The moving wall of a vacuum pump's chamber has to follow a 5 mm stroke at 1,300 rpm, hold 0.85 bar and stand ethanol and bleach vapour. Its middle is held between two discs of 17 mm radius, 1.2 mm apart round a 10 mm shoulder, and a bead 0.2 mm high on the chamber-side disc, at a radius of 13 mm, squeezes it to 1.0 mm; its rim lies on the crankcase, at height 0, where the bore of 29 mm radius has a rounded edge and a groove 2.5 mm wide and 1.5 mm deep runs at a mean radius of 33.25 mm, while the pump head presses down to 1.0 mm from a radius of 31 mm outward and leaves room up to 34.7 mm. A formed polyester cloth 0.3 mm thick, on the crankcase side, carries the pressure and must be bonded in; 2,000 are needed a year.

FKM withstands ethanol and bleach vapour, though not ketones. It is compression-moulded onto the cloth, 0.9 mm thick on the chamber side, so the vapour meets only rubber and the whole is 1.2 mm thick.

Between the discs and the head 14 mm of web are free. If it were flat, it would have to lengthen to √(14² + 2.5²) = 14.2 mm at each end of the stroke, about 1.6%, which the cloth resists. A shallow roll, highest at a radius of 27 mm, gives it slack instead. The part is moulded in the shape that it has at the bottom of the stroke.

At the rim the head squeezes 1.2 mm to 1.0 mm. The cloth hardly yields, so the rubber over it goes from 0.9 mm to 0.7 mm, or 22%. A bead 1.7 mm deep presses into the 1.5 mm groove and keeps the rim from creeping inward; it is narrower than the groove, so the squeezed rubber has somewhere to go. The centre hole clears the shoulder by 0.1 mm all round.

The model, in CadQuery:

```python
"""Diaphragm: the rubber alone. The cloth, left out here, fills the 0.3 mm under it from the hole to a radius of 33.25 mm."""

import cadquery as cq

THROW = 2.5
DISC_R = 17
CHAMBER_R = 31
DIAPHRAGM_R = 34.3
RUBBER = 1.2
PLY = 0.3
GROOVE_R = 33.25
GROOVE_H = 1.5
STUD_SHOULDER = 5


def rounded(*corners):
    """A sketch through corners (x, y) or (x, y, radius)."""
    points = [c[:2] for c in corners]
    sketch = cq.Sketch().polygon(points + points[:1])
    for x, y, radius in (c for c in corners if len(c) > 2):
        sketch = sketch.reset().vertices(cq.selectors.NearestToPointSelector((x, y, 0))).fillet(radius)
    return sketch.reset()


def turned(*profile):
    """A solid of revolution through corners (r, z)."""
    return cq.Workplane("XZ").placeSketch(rounded(*profile)).revolve(360, (0, 0, 0), (0, 1, 0))


def diaphragm_line(height, rim):
    """Profile at that height above the underside, from the hole outward; a shallow roll takes up the stroke."""
    return [(STUD_SHOULDER + 0.1, height - THROW), (DISC_R, height - THROW, 4), (26, height + 0.6, 10), (CHAMBER_R - 0.4, height, 4), (rim, height)]


rim = [(GROOVE_R, 0), (GROOVE_R - 0.9, 0), (GROOVE_R - 0.7, -GROOVE_H - 0.2, 0.6), (GROOVE_R + 0.7, -GROOVE_H - 0.2, 0.6), (GROOVE_R + 0.9, 0), (DIAPHRAGM_R, 0)]

result = turned(*diaphragm_line(PLY, GROOVE_R), *rim, *diaphragm_line(RUBBER, DIAPHRAGM_R)[::-1])
```
